Wanted: the tube inside a roller brush that sweeps solar panels at 300 rpm.

The brush is a bought plastic roller, 1,100 mm long with a 40.2 mm bore and a mass of 2.3 kg. It slides over your part and grows lengthwise in the sun. A stub shaft plugs 36 mm into each end, is bonded there with epoxy, and will be turned to suit your bore. The bearings stand 23 mm beyond the roller's ends.

The drive comes in at one end, with 6 N m at peak, through a 5 mm cross pin 27.5 mm from that end. The pin also passes through the roller. The bristles are set only 5 mm into the glass, so the roller should not bend by more than half a millimetre under 30 N spread along it. Dust and dew get everywhere. Keep it light; we need 150 a year.

Drawn 6063 tube, 40 mm outside with a 1.5 mm wall, fits the roller's bore as it comes. It is sawn to 1,100 mm, drilled once and anodised.

Stiffness settles the wall. The second moment is about 33,700 mm⁴, so 30 N spread over the 1,146 mm between bearings bend it 0.25 mm, half of what is allowed. The tube weighs 0.54 kg.

The only feature is the 5 mm hole through both walls, 27.5 mm from the drive end. At 6 N m each wall takes 6,000 / 38.5 = 156 N from the pin, or 21 MPa of bearing pressure. I put no second hole at the other end: pinned at one place, the plastic roller can grow along the tube without buckling. The bore stays plain for the stub shafts.

The model, in build123d:

```python
"""Brush core. Origin: the middle of the tube, which lies along z with its drive end at -z."""

from build123d import *

X, Y, Z = Vector(1, 0, 0), Vector(0, 1, 0), Vector(0, 0, 1)
BRUSH_L = 1100
BRUSH_CORE = 40
BANDS = 40
CORE_WALL = 1.5
BRUSH_PIN = 5
BRUSH_PIN_IN = BRUSH_L / BANDS
PLANES = {"x": (Plane.YZ, 1, X), "y": (Plane.XZ, -1, Y), "z": (Plane.XY, 1, Z)}


def disc(d, about=(0, 0)):
    return Face(Wire.make_circle(d / 2, Plane(origin=about)))


def slab(axis, sketches, start, end, mode=Mode.ADD):
    """Extrudes sketches along an axis, from start to end. u, v are y, z along x; x, z along y; x, y along z."""
    plane, sign, way = PLANES[axis]
    sketches = sketches if isinstance(sketches, list) else [sketches]
    extrude([plane.offset(sign * min(start, end)) * s for s in sketches], amount=abs(end - start), dir=way, mode=mode)


def cut(axis, sketches, start, end):
    slab(axis, sketches, start, end, Mode.SUBTRACT)


def holes(axis, spots, d, start, end):
    cut(axis, [disc(d, spot) for spot in spots], start, end)


BRUSH_PIN_Z = BRUSH_PIN_IN - BRUSH_L / 2

with BuildPart() as p:
    Cylinder(BRUSH_CORE / 2, BRUSH_L)
    Cylinder(BRUSH_CORE / 2 - CORE_WALL, BRUSH_L, mode=Mode.SUBTRACT)
    holes("x", [(0, BRUSH_PIN_Z)], BRUSH_PIN, -BRUSH_CORE, BRUSH_CORE)

result = p.part
```
